The motor that turns a wafer robot's arm hangs on a plate below a disc. Two of these parts, 75 mm apart, hold plate and disc at their distance.

- Disc: 6 mm thick, with a countersunk hole for an M6 x 16 screw from above.
- Motor plate: 6 mm thick, 28.5 mm below the disc. It has a 6.6 mm slot for an M6 x 20 screw with a 1.6 mm washer, and slides on the spacer's end while the belt is tensioned.
- Motor and pinion weigh 0.58 kg. At stall the belt pulls sideways with 38 N, 20 mm below the disc.
- Room: a guide block stands 12.5 mm from the spacer's axis on the outer side, and the belt passes 21 mm away on the inner side.
- 18 to 28 °C, in clean air.
- Yearly need: 240.

Two short round columns are enough here, as the load is light and the belt has to pass between them. They are 6061-T6 bar, 20 mm across, drilled and tapped on the lathe, parted off and faced to 28.5 mm.

One M6 thread runs right through. The upper screw enters by 10 mm and the lower by 20 - 1.6 - 6 = 12.4 mm, so 6 mm stays free between their tips. A single through thread is simpler than two blind ones in so short a part, and chips fall out of it.

The 20 mm diameter leaves 2.5 mm to the guide block. It also gives the slotted plate a broad face to slide and clamp on, well beyond the 6.6 mm slot. The belt's 38 N at 20 mm is 760 N mm over two spacers, and each has a section modulus of 779 mm³: 760 / (2 x 779) = 0.5 MPa. Both ends are chamfered by 0.3 mm.

CAD program (build123d, mm):

```python
"""Motor spacer."""

import math
from build123d import *

CHAMFER = 0.3  # on turned corners
POST_D = 20
SLAB = 6
DISC_Z = 234
TURN_MOTOR_Z = 199.5
SPACER_LENGTH = DISC_Z - TURN_MOTOR_Z - SLAB
DOWN = (Align.CENTER, Align.CENTER, Align.MAX)


def top(z):
    return Plane.XY.offset(z)


def under(z=0):
    return Plane((0, 0, z), x_dir=(1, 0, 0), z_dir=(0, 0, -1))


def half_section(points):
    with BuildSketch(Plane.XZ) as section:
        Polygon(*points, align=None)
    return section.sketch


def contour(steps, z=0, edge=CHAMFER, inside=False):
    """The corners (diameter, z) of a stack of (diameter, height), with the proud ones chamfered. A pair of diameters is a cone."""
    spans = [d if isinstance(d, tuple) else (d, d) for d, _ in steps]
    side, air = (-1, [math.inf]) if inside else (1, [0])
    points = []
    for below, (low, high), above, (_, height) in zip([air] + spans, spans, spans[1:] + [air], steps):
        foot, head = (edge * (low == high and side * (low - other) > 8 * edge) for other in (below[-1], above[0]))
        points += [(low - 2 * side * foot, z), (low, z + foot), (high, z + height - head), (high - 2 * side * head, z + height)]
        z += height
    return list(dict.fromkeys((round(d, 6), round(z, 6)) for d, z in points))


def turned(steps, z=0, edge=CHAMFER, inside=False):
    """Adds a stack of (diameter, height), or bores it out."""
    points = [(d / 2, at) for d, at in contour(steps, z, edge, inside)]
    revolve(half_section([(0, z), *points, (0, points[-1][1])]), Axis.Z, mode=Mode.SUBTRACT if inside else Mode.ADD)


def holes(face, points, d, depth):
    with Locations(*[face.location * Pos(*p) for p in points]):
        Cylinder(d / 2, depth, align=DOWN, mode=Mode.SUBTRACT)


d = POST_D
length = SPACER_LENGTH
tapped = SPACER_LENGTH

with BuildPart() as bar:
    turned([(d, length)])
    for end in (top(length), under()):
        holes(end, [(0, 0)], 6, tapped)

result = bar.part
```
